- The hinged end of a drone's folding rotor arm. Two of the four arms carry it upside down.
- Datum: the fold pin's axis, midway between two jaws. X runs along the arm, Y toward the latch.
- Jaws: inner faces at Z +/-31.1 mm, 8 mm thick; their edges are the open stop at X 62. The bracket's back is 21 mm behind the pin at mid-height, but leans 3 degrees: 19.4 mm at one jaw.
- Pin: 10 mm, in two bushes 12 mm outside and 17 long, with 18 x 1 mm flanges.
- Arm tube: 50 mm outside, 46 inside, axis at Y 13, from X 40.
- Latch: 6 mm pin at X 58, Y 53; two links stand outside Z +/-8.6 and push with 3 kN in all. The latch's lever shuts over the root, from Y 44 outward. Play at the stop must be adjustable.
- Leads and a 9 mm hose enter the tube.
- Lift: 368 N at X 764. It folds by up to 127 degrees.
- Spray and washing.
- 80,000 a year.

Used both ways up, the root has to be symmetrical about mid-height. That gives one die for all 80,000, and pays for slides in it.

It is an A380 casting with pockets between webs, so the walls stay even and light. The faces are milled 60 mm apart. With the bush flanges that makes 62 mm, and 0.2 mm of play in the jaws.

The tube is bonded into a bore of 50.2 mm over 64 mm. Just beyond the stop lugs the sleeve is about 58.6 mm outside. There 252 N m over 9,100 mm3 gives 28 MPa, even if the tube carries nothing.

Two cored lugs at Y 33 hold M8 set screws, which bear on the middle of the jaws' edges and take up the latch's play. If the root's own flange also lay on those edges, at X 62, the screws could only push the arm away, and couldn't ease a latch that comes out tight. So the flange is milled back to X 62.5, and only the screws bear. Backed out, they let the link pin come 0.6 mm closer before the flange touches. Two ears stand between the links. A window of 18.5 x 26 mm lets leads and hose past the pin into the tube. Powder coating covers what isn't machined. That leaves the tube's bore bare, and in spray it would corrode against the carbon until the bond fails. So the machined root gets a conversion coat before bonding, and the adhesive, which has 0.1 mm all round, carries 0.05 mm glass beads that hold the tube off the metal. It also covers the tube's cut end, which would otherwise touch the bore's floor at X 40.

CAD program (FreeCAD, mm):

```python
"""Arm root."""

import math
import FreeCAD as App
import Part
from FreeCAD import Vector

X, Y, Z = Vector(1, 0, 0), Vector(0, 1, 0), Vector(0, 0, 1)
SIDES = (1, -1)
CAST_DRAFT = 2
TUBE_Y = 13
TUBE_D = 50
TUBE_START = 40
ROOT_HALF, ROOT_FLANGE, ROOT_END, KNUCKLE_R, ROOT_HEEL = 30, 62, 104, 16, -13.5
FORK_GAP = 31.1
FORK_PLATE = 8
BUSH_D = 12
LINK_PIN = (58, 53)
LATCH_PIN_D = 6
LINK_Z = 8.6
FLANGE_T, STOP_SCREWS = 6, [(33, level * (FORK_GAP + FORK_PLATE / 2)) for level in SIDES]  # y, z of the screws that take up the latch's play
STOP_D, STOP_LENGTH, STOP_LUG = 8, 16, (20, 43)  # their size, and the z between which their lugs stand
STOP_GAP = 0.5  # the flange stands this far back from the jaws' edges, so that only the screws bear
LUG_POCKET, LUG_PIN = [(15.5, 30, 2), (26, 27.5, 2), (26, 39.5, 2), (15.5, 39.5, 2)], (33, 26)  # y, z of the pocket and the hole that core a lug


def at_x(x):
    """The sketch plane with coordinates y, z."""
    return lambda u, v: Vector(x, u, v)


def at_y(y):
    """The sketch plane with coordinates x, z."""
    return lambda u, v: Vector(u, y, v)


def at_z(z):
    return lambda u, v: Vector(u, v, z)


def outline(corners, on, inset=0):
    """A wire through convex corners (u, v) or (u, v, radius), moved inwards by the inset."""
    points, ends = [on(c[0], c[1]) for c in corners], []
    for k, (here, corner) in enumerate(zip(points, corners)):
        r = corner[2] - inset if len(corner) > 2 and corner[2] else 0
        back = (points[k - 1] - here).normalize()
        ahead = (points[(k + 1) % len(points)] - here).normalize()
        half = back.getAngle(ahead) / 2
        inward = (back + ahead).normalize()
        tip = here + inward * (inset / math.sin(half))
        reach = r / math.tan(half)
        ends.append((r, tip + back * reach, tip + inward * (r / math.sin(half) - r), tip + ahead * reach))
    edges = []
    for (r, start, middle, end), following in zip(ends, ends[1:] + ends[:1]):
        if r:
            edges.append(Part.Arc(start, middle, end).toShape())
        edges.append(Part.LineSegment(end, following[1]).toShape())
    return Part.Wire(edges)


def oblong(u0, u1, v0, v1, r=0):
    return [(u0, v0, r), (u1, v0, r), (u1, v1, r), (u0, v1, r)]


def prism(corners, on, reach, draft=0):
    """Extrudes an outline along the vector reach, narrowing by the draft."""
    base = outline(corners, on)
    if not draft:
        return Part.Face(base).extrude(reach)
    top = outline(corners, on, reach.Length * math.tan(math.radians(draft)))
    top.translate(reach)
    return Part.makeLoft([base, top], True, True)


def turn(corners):
    """Revolves a profile of (radius, height) corners about the tube's axis."""
    points = [Vector(height, TUBE_Y, -radius) for radius, height in corners]
    return Part.Face(Part.makePolygon(points + points[:1])).revolve(Vector(0, TUBE_Y, 0), X, 360)


ROOT_WINDOW = (16.5, 35, -13, 13)  # y and z of the cables' way into the tube


def root_window():
    return prism(oblong(*ROOT_WINDOW, 8), at_x(TUBE_START + 1), X * -6, CAST_DRAFT)


def knuckle_relief():
    """The hose passes here, round the pin's boss."""
    return prism(oblong(-60, 10, -26.5, 26.5, 2), at_y(42), Y * -42, CAST_DRAFT)


def make_arm_root():
    """A waffled die casting. Its two faces, the flange's face, the tube's seat, the pin holes and the stop screws' threads are machined, then conversion-coated before the tube is bonded in."""
    rows, lug_back = [(-26, -11), (-7.5, 7.5), (11, 26)], ROOT_FLANGE + STOP_LENGTH + 0.3
    lower, upper = [prism(oblong(-30, 80, -ROOT_HALF - 1, ROOT_HALF + 1), at_y(TUBE_Y), Y * depth, 1.2) for depth in (-31, 30)]
    root = lower.fuse(upper)
    root = root.common(prism([(ROOT_HEEL, -KNUCKLE_R, 13), (ROOT_FLANGE + 2, -KNUCKLE_R), (ROOT_FLANGE + 2, 42), (28, 42, 10), (ROOT_HEEL - 0.6, TUBE_Y)], at_z(-40), Z * 80))
    for z in (ROOT_HALF, -ROOT_HALF - 5):
        root = root.cut(Part.makeBox(ROOT_FLANGE + 32, 80, 5, Vector(-30, -30, z)))

    for z0, z1 in rows:
        for x0, x1 in ((12.5, 36), (40, 60)):
            root = root.cut(prism(oblong(x0, x1, z0, z1, 2), at_y(-KNUCKLE_R), Y * 25.5, CAST_DRAFT))
        for x0, x1 in ((-30, -1.5), (1.5, 9)):
            root = root.cut(prism(oblong(x0, x1, z0, z1, 2), at_y(-KNUCKLE_R), Y * KNUCKLE_R, CAST_DRAFT))
    root = root.cut(knuckle_relief())
    root = root.cut(prism(oblong(-30, TUBE_START - 3.5, -26.5, 26.5, 2), at_y(42), Y * -29, CAST_DRAFT))
    for z0, z1 in rows[::2]:
        root = root.cut(prism(oblong(40, 60, z0, z1, 2), at_y(42), Y * -25, CAST_DRAFT))

    root = root.fuse(Part.makeCylinder(21 / 2, 54, Vector(0, 0, -27)))
    root = root.fuse(turn([(0, TUBE_START - 2), (28.5, TUBE_START - 2), (28.5, ROOT_FLANGE + 3), (29.5, ROOT_FLANGE + 3), (29, ROOT_END - 0.3), (25, ROOT_END), (0, ROOT_END)]))
    for depth in (-31, 30):
        root = root.fuse(prism(oblong(ROOT_FLANGE - 0.9, ROOT_FLANGE + FLANGE_T + 0.4, -39.8, 39.8, 1.5), at_y(TUBE_Y), Y * depth, 1.2))
    for level in SIDES:
        root = root.fuse(prism(oblong(ROOT_FLANGE - 0.9, lug_back, *sorted(level * z for z in STOP_LUG), 1.5), at_y(TUBE_Y), Y * 30, 1.2))
    core = STOP_LENGTH - 3
    for level in SIDES:
        root = root.cut(prism([(y, level * z, r) for y, z, r in LUG_POCKET], at_x(lug_back), X * -core, 3))
        root = root.cut(Part.makeCone(3, 3 - core * math.tan(math.radians(3)), core, Vector(lug_back, LUG_PIN[0], level * LUG_PIN[1]), X * -1))
    for z in (ROOT_HALF, -ROOT_HALF - 15):
        root = root.cut(Part.makeBox(ROOT_FLANGE + STOP_GAP - 40, 80, 15, Vector(40, -30, z)))

    ear = prism([(LINK_PIN[0] - 8, 38), (LINK_PIN[0] + 8, 38), (LINK_PIN[0] + 7, LINK_PIN[1] + 7, 6.5), (LINK_PIN[0] - 7, LINK_PIN[1] + 7, 6.5)], at_z(-12), Z * 24)
    for z in (LINK_Z - 6.7, 0.2 - LINK_Z):
        root = root.fuse(ear.common(prism(oblong(40, 80, z, z + 6.5), at_y(38), Y * 22, 1.5)))

    root = root.cut(Part.makeCylinder(TUBE_D / 2 + 0.1, ROOT_END - TUBE_START, Vector(TUBE_START, TUBE_Y, 0), X))
    root = root.cut(Part.makeCylinder(BUSH_D / 2, 80, Vector(0, 0, -40)))
    root = root.cut(Part.makeCylinder(LATCH_PIN_D / 2, 80, Vector(*LINK_PIN, -40)))
    # a tapped hole stands at its major diameter
    for y, z in STOP_SCREWS:
        root = root.cut(Part.makeCylinder(STOP_D / 2, STOP_LENGTH, Vector(ROOT_FLANGE + STOP_LENGTH, y, z), X * -1))
    root = root.cut(turn([(0, TUBE_START + 0.4), (23.4, TUBE_START + 0.4), (24.8, ROOT_END - 1.2), (26, ROOT_END), (0, ROOT_END)]))
    root = root.cut(root_window())
    return root.removeSplitter()


result = make_arm_root()
Part.show(result)
```
